On a pedestrian-steered glass lifter, an overload switch sits above the steering post, and its upright mounting plate needs a firm foot on the mast. Measured from the post's axis, the mast's flat rear face, 80 mm wide, is 40 mm ahead at the level of that foot and leans 15° toward the post as it rises. The mounting plate is 5 mm thick, stands 15 to 20 mm to one side of the axis and reaches from the mast to 18 mm behind the axis. An 18 mm round striker on the post turns and drops 3 mm along the axis, and must pass freely. Someone may lean on the foot with 300 N. The site is indoor and dusty; 150 are needed a year.

A flat bracket is enough, so I laser-cut it from 8 mm S355 and weld it to the mast. It is 52 mm wide, which stays on the flat of the mast's face and gives the mounting plate a full-length seat. It runs 32 mm past the post's axis, and its free corners are rounded to 20 mm because hands come near.

A 22 mm hole leaves the striker 2 mm all round. With 300 N on the free end, the root sees 300 × 72 = 21.6 N m over 555 mm³, or 39 MPa, so no rib is needed.

The rear face leans, but I leave the root edge square. It touches the mast at the shelf's top and opens a wedge of about 2 mm underneath, which the weld fills. That saves a bevel.

CAD program (CadQuery, mm):

```python
"""Switch shelf."""

from math import cos, radians, tan
import cadquery as cq

PIVOT = (1020, 1090)
MAST_LEAN = 15
MAST_D = 150
POST_X = 1035
SWITCH_SHELF_Z = 698
SWITCH_SHELF_T = 8


def mast_x(z, face=0):
    """The x of the mast's middle, front (-1) or back (1) at height z."""
    return PIVOT[0] - (PIVOT[1] - z) * tan(radians(MAST_LEAN)) + face * MAST_D / 2 / cos(radians(MAST_LEAN))


root = mast_x(SWITCH_SHELF_Z + SWITCH_SHELF_T, 1) - POST_X

result = (
    cq.Workplane("XY", origin=(root, 0, 0))
    .box(32 - root, 52, SWITCH_SHELF_T, centered=(False, True, False))
    .edges("|Z and >X")
    .fillet(20)
    .faces(">Z")
    .workplane(origin=(0, 0, 0))
    .hole(22)
)
```
